An equipment box trails behind each axle of a port vehicle, and it needs a roof. Measure along the roof's slope from the box's rear end, and sideways from the centreline.

The side walls' outer faces are 900 mm out up to 1,697 mm, then close in to 770 mm at 2,115, where a bulkhead stands. A removable cover, 1,600 × 1,400 mm over its walls and centred at 975, sits on the roof; fitters lift out inverters and pump through it. It has six holes for M6 screws, 824 mm out, at 375, 975 and 1,575. Four radiator bolts lie below, 420 mm out, at 91 and 272, and a socket must reach them from above.

A fitter may kneel on the roof's border with 1 kN. Rain and spray all year. Make 80 of them annually.

The roof is flat along its slope, so it's one laser-cut sheet of mild steel with the outline of the walls. Six millimetres gives the cover's M6 screws one diameter of thread, with no nuts to drop into the electronics.

The opening is 1,560 × 1,360 mm with 40 mm corners. That is 20 mm inside the cover's walls all round, so the rims along the cover's sides have a border to sit on. Its end walls stop 8 mm above the roof, and rain running down the slope can get in under the front one, so that gap still needs a seal. A border 120 mm wide is left along each side. A knee on its inner edge bends it as a short cantilever: 1 kN × 120 mm, spread over some 240 mm of length, is about 83 MPa.

The radiator sits under the closed rear part. Four 36 mm holes let a socket down to its bolts, once the cover is off: its rear wall stands over the forward two. Left open, all four let rain in, and what runs off the cover drops straight into the box through those two. So each is shut with a push-in EPDM rubber plug for a 36 mm hole in 6 mm sheet, pressed in once the bolts are tight and before the cover goes on. Its head is flat, so that drips run off down the slope, and at most 44 mm across and less than 8 mm high, so that it clears the opening and the cover's wall. The forward two come within 5 mm of the opening, and that narrow bridge mustn't be counted on to carry anything.

The part in FreeCAD (millimetres):

```python
"""Tail top."""

import math

import FreeCAD as App
import Part
from FreeCAD import Vector

PLATE_T = 15
BELLY_ANGLE = 6.9
BULKHEAD_Y = -705
TAIL_X = 900
TAIL_NECK_X = 770
TAIL_KNEE_Y = -1135
TAIL_END_Y = -2820
TAIL_TOP_T = 6
HATCH, HATCH_Y = (1600, 1400, 112), -1845
HATCH_SCREWS = [(s * (HATCH[0] / 2 + 24), y) for s in (1, -1) for y in (-600, 0, 600)]
RADIATOR = (900, 140, 340)
RADIATOR_AT = (0, -2640)


def both(corners):
    """The corners of one half, then those of its mirror image."""
    return [*corners, *((-x, y) for x, y in reversed(corners))]


def window(u0, u1, v0, v1, radius):
    box = Part.makeBox(u1 - u0, v1 - v0, TAIL_TOP_T, Vector(u0, v0, 0))
    return box.makeFillet(radius, [e for e in box.Edges if e.BoundBox.ZLength > TAIL_TOP_T / 2])


def holes(d, points):
    return [Part.makeCylinder(d / 2, TAIL_TOP_T, Vector(x, y, 0)) for x, y in points]


def feet(size, at=(0, 0)):
    """The four bolts of a unit that stands on a base plate."""
    return [(at[0] + a * (size[0] / 2 - 30), at[1] + b * (size[1] / 2 + 20)) for a in (1, -1) for b in (1, -1)]


TAIL_FRONT = BULKHEAD_Y - PLATE_T
ALONG_SLOPE = 1 / math.cos(math.radians(BELLY_ANGLE))
HATCH_ALONG = HATCH_Y - TAIL_END_Y


def tail_plan():
    return both([(TAIL_NECK_X, TAIL_FRONT), (TAIL_X, TAIL_KNEE_Y), (TAIL_X, TAIL_END_Y)])


def make_tail_top():
    points = [Vector(x, (y - TAIL_END_Y) * ALONG_SLOPE, 0) for x, y in tail_plan()]
    top = Part.Face(Part.makePolygon(points + points[:1])).extrude(Vector(0, 0, TAIL_TOP_T))
    cuts = [window(-HATCH[0] / 2 + 20, HATCH[0] / 2 - 20, HATCH_ALONG - HATCH[1] / 2 + 20, HATCH_ALONG + HATCH[1] / 2 - 20, 40)]
    cuts += holes(6, [(x, HATCH_ALONG + y) for x, y in HATCH_SCREWS])
    cuts += holes(36, [(x, (y - TAIL_END_Y) * ALONG_SLOPE) for x, y in feet(RADIATOR, RADIATOR_AT)])  # a socket reaches the radiator's bolts through these; rubber plugs then keep the rain out
    return top.cut(cuts)


result = make_tail_top()
Part.show(result)
```
